Inside a robot's forearm, a torch cable at welding voltage runs down the middle of a rolling joint, with four motor leads lying round it. Something must keep the two apart.

- The torch cable is 18 mm thick, its ends 20 mm. It is pulled out and replaced from outside, and must not catch.
- The leads are 4 mm thick, their centres 14.25 mm from the axis.
- Rear support: a rubber grommet, bore 23.6, from 0 to 15 mm along the axis. It must hold the part.
- Front support: a grommet, bore 24.4, from 351 to 362 mm. It turns ±190° round the part.
- Between them the leads lie in a loose coil that winds and unwinds.
- 400 a year, at low cost.

Two diameters frame this part: 20 mm cable ends inside, and leads whose inner edges lie at 12.25 mm radius outside. A plain tube of 24 mm with a 1 mm wall fits between them. Its 22 mm bore passes the ends with 2 mm to spare, and 0.25 mm is left to the leads.

Acetal suits all three duties. It insulates, the coil slides on it, and the front grommet can turn round it without grease. The rear grommet is 0.4 mm tighter than the tube and grips it; the front one is 0.4 mm wider and lets it turn.

The tube is 370 mm long, so it stands 3 mm out of the rear grommet and 5 mm out of the front one, and the cable never touches rubber. It is stock tube sawn to length. Sawn ends are square and sharp: a burr there would catch the cable's ends, and chafe the sheath where it twists in the front mouth as the joint rolls. So both ends have a 0.5 mm chamfer inside, which opens the mouths to 23 mm and leaves half the wall, and are deburred outside.

The part in build123d (millimetres):

```python
"""Torch guide, along z. Its rear end is at z = 0, which is 3 mm behind the brief's zero, the rear end of the rear grommet.
FORK_X and TORCH_GUIDE_X count from the robot's elbow axis; only the tube's length is taken from them."""

from build123d import *

FORK_X = 490
TORCH_GUIDE, TORCH_GUIDE_X = (24, 1), (128, FORK_X + 8)  # a tube that keeps the torch cable apart from the wrist motors' leads
MOUTH_CHAMFER = 0.5  # inside both ends, for the torch cable; outside they are only deburred
WAYS = {sign + name: tuple(int(sign + "1") * (k == i) for k in range(3)) for i, name in enumerate("XYZ") for sign in "+-"}


def at(way, level, centre=(0, 0)):
    """A place whose z looks along way, at that level of its axis; centre gives the other two coordinates, in the order x, y, z."""
    k = "XYZ".index(way[1])
    origin = (*centre[:k], level, *centre[k:])
    return Plane(origin, (0, 1, 0) if way[1] == "X" else (1, 0, 0), WAYS[way]).location


def laid_at(outline, way, level):
    return at({"X": "+X", "Y": "-Y", "Z": "+Z"}[way[1]], level) * outline


def disc(d, centre=(0, 0)):
    return Face(Wire.make_circle(d / 2, Plane((*centre, 0))))


def raise_up(outline, way, level, height, draft=0, mode=Mode.ADD):
    extrude(laid_at(outline, way, level), height, WAYS[way], taper=draft, mode=mode)


d, wall = TORCH_GUIDE
with BuildPart() as tube:
    raise_up(disc(d) - disc(d - 2 * wall), "+Z", 0, TORCH_GUIDE_X[1] - TORCH_GUIDE_X[0])
    chamfer(tube.edges().sort_by(SortBy.LENGTH)[:2], MOUTH_CHAMFER)  # the bore's two rims are the shortest edges

result = tube.part
```
